Needed: the left wall of a drawer box, 18,000 a year. Use the box's lower front corner and the wall's outer face as datum.

The drawer front carries two connector bolts, at heights 35 and 120, centred 7.5 mm inside the outer face. Their heads are caught by 15 mm cams in 12 mm deep bores, 34 mm back. A ball slide runs along the outer face, centred at height 75. Its cabinet rail is 35 mm high, and its drawer rail takes 3.5 mm screws at 37, 177 and 317 mm from the front.

The rear wall is 15 mm thick, centred 337.5 mm back, and takes 4 by 40 screws at heights 35 and 120. The base is a 3 mm sheet with its underside at height 10, reaching 5.5 mm into the wall. It slides in from behind.

A full drawer puts 55 N on each slide. Items 120 mm tall must stay inside. The box may be 360 mm long and 190 high.

The outer face has to hold cams, slide and screws without any of them meeting. At heights 35 and 120, the cam bores stay at least 15 mm clear of the 35 mm slide.

I use 15 mm MDF, 350 long and 150 high, routed, bored and painted white. The 12 mm cam bores leave 3 mm towards the inside, so the drawer's inner face stays closed there. Holes of 8 mm run 34 mm in from the front end for the bolts.

The groove for the base is 3.5 mm wide and 6 deep. It runs the full length, because the sheet enters from behind. Above the base, 137 mm of wall remains for the 120 mm items.

At the rear, two countersunk 4.5 mm holes keep the screw heads flush. The slide's screws get 2.5 mm pilots, 12.5 deep. The edges of both faces are eased by 0.5 mm.

The part in CadQuery (millimetres):

```python
"""Left drawer side."""

import cadquery as cq

BOARD = 15
EASE = 0.5  # chamfer round both faces of every board
GROOVE_W = 3.5
GROOVE_DEEP = 6
BOX_L, BOX_H, BOX_Z, BASE_Z, BOX_BACK_IN = 350, 150, 20, 10, 5  # drawer box
BOX_JOINT_Z = [35, 120]  # cams and screws, above the box's lower edge
DRAWER_RAIL_HOLES = [35, 175, 315]
SLIDE_Y, SLIDE_Z = BOARD + 2, BOX_Z + BOX_H / 2
BOX_BACK_Y = BOX_L - BOX_BACK_IN - BOARD
CAM_D = 15
CAM_BORE = 12
CAM_AXIS = BOARD / 2
BOLT_L = 34
BOLT_HOLE = 8
BOX_SCREW = (4, 40)
CLEAR_4 = 4.5
RAIL_PILOT = (2.5, 12.5)

front = cq.Workplane("XZ")  # front end, points as (x, z)
outside = cq.Workplane("ZY")  # outer face, points as (z, y)

# groove for the base
groove = (
    cq.Workplane("XY")
    .box(2 * GROOVE_DEEP, BOX_L, GROOVE_W, centered=(True, False, False))
    .translate((BOARD, 0, BASE_Z))
)

side = (
    cq.Workplane("XY")
    .box(BOARD, BOX_L, BOX_H, centered=False)
    .faces("|X")
    .edges()
    .chamfer(EASE)
    .cut(groove)
)

# bolts from the drawer front, and their cams
side = (
    side.copyWorkplane(front)
    .pushPoints([(CAM_AXIS, z) for z in BOX_JOINT_Z])
    .hole(BOLT_HOLE, BOLT_L)
    .copyWorkplane(outside)
    .pushPoints([(z, BOLT_L) for z in BOX_JOINT_Z])
    .hole(CAM_D, CAM_BORE)
)

# drawer rail
side = (
    side.copyWorkplane(outside)
    .pushPoints([(SLIDE_Z - BOX_Z, SLIDE_Y - BOARD + y) for y in DRAWER_RAIL_HOLES])
    .hole(*RAIL_PILOT)
)

# screws into the drawer back
side = (
    side.copyWorkplane(outside)
    .pushPoints([(z, BOX_BACK_Y + BOARD / 2) for z in BOX_JOINT_Z])
    .cskHole(CLEAR_4, 2 * BOX_SCREW[0], 90)
)

result = side
```
